Background: a calf wrap opens at the front, and this piece closes its upper half. Angles run round from the middle of the back toward the outer side, heights from the ankle joint.

Requirements:
- The wrap's outer face is a cone of 68 mm radius at 300 mm, narrowing upward by 8 degrees. It is open from 177 to 183 degrees.
- A tab 1.5 mm thick lies on it, from 303 to 392 mm high, and ends at 176 degrees. This piece starts from that tab.
- Beyond the opening, mating tapes cover 186 to 258 degrees and 306 to 389 mm. Closed, they are 1.5 mm thick together.
- Closing pull: up to 500 N.
- The wearer opens it by hand at every session.
- 20 a year, for left and right legs.

Closed tapes and tab are equally thick, so the flap can lie on both as one smooth cone, 1.5 mm off the wrap. That cone unrolls flat, and I laser cut it from 1.5 mm fabric.

It runs from 160 to 262 degrees. The first 16 degrees overlap the tab for sewing. The far end passes the tape by 4 degrees, which leaves a free edge to lift. The height is the tab's own, 303 to 392 mm, so the edges line up and the tape keeps a 3 mm margin above and below for its seam.

Over that height the pull is 500 / 89 = 5.6 N for each millimetre. The flap has no window or notch and its two ends are alike, so one blank serves both legs.

The model, in CadQuery:

```python
"""Closure flap. Sewn onto the tab's end, it reaches across the wrap's opening.
It is drawn about the middle of the back, from -51 to 51 degrees; a turn of 211 degrees toward the outer side brings it to its place."""

import math
import cadquery as cq

CALF_Z = 300
CALF_R = 68
UPPER = (CALF_Z, CALF_R, -8)
CLOTH = 1.5
TAB_HEIGHTS = (303, 392)
FLAP_SPAN = (160, 262)


def sind(angle):
    return math.sin(math.radians(angle))


def cosd(angle):
    return math.cos(math.radians(angle))


def tand(angle):
    return math.tan(math.radians(angle))


def on_tier(tier, lift, z):
    """A point of the wrap's profile: its radius and height."""
    z0, r0, slope = tier
    return r0 + (z - z0) * tand(slope) + lift / cosd(slope), z


def panel(thick, tier, lift, span, heights):
    """A cloth panel: its outer face is a cone, so that it can be cut flat."""
    slope = tier[2]
    outer = [on_tier(tier, lift, z) for z in heights]
    # the cloth's thickness lies square to the cone
    inner = [(r - thick * cosd(slope), z + thick * sind(slope)) for r, z in outer]
    return (
        cq.Workplane("XZ")
        .polyline(outer + inner[::-1])
        .close()
        .revolve(span[1] - span[0], (0, 0, 0), (0, 1, 0))
        # azimuths count from -Y
        .rotate((0, 0, 0), (0, 0, 1), span[0] - 90)
    )


def centred(span):
    return [a - sum(span) / 2 for a in span]


result = panel(CLOTH, UPPER, 2 * CLOTH, centred(FLAP_SPAN), TAB_HEIGHTS)
```
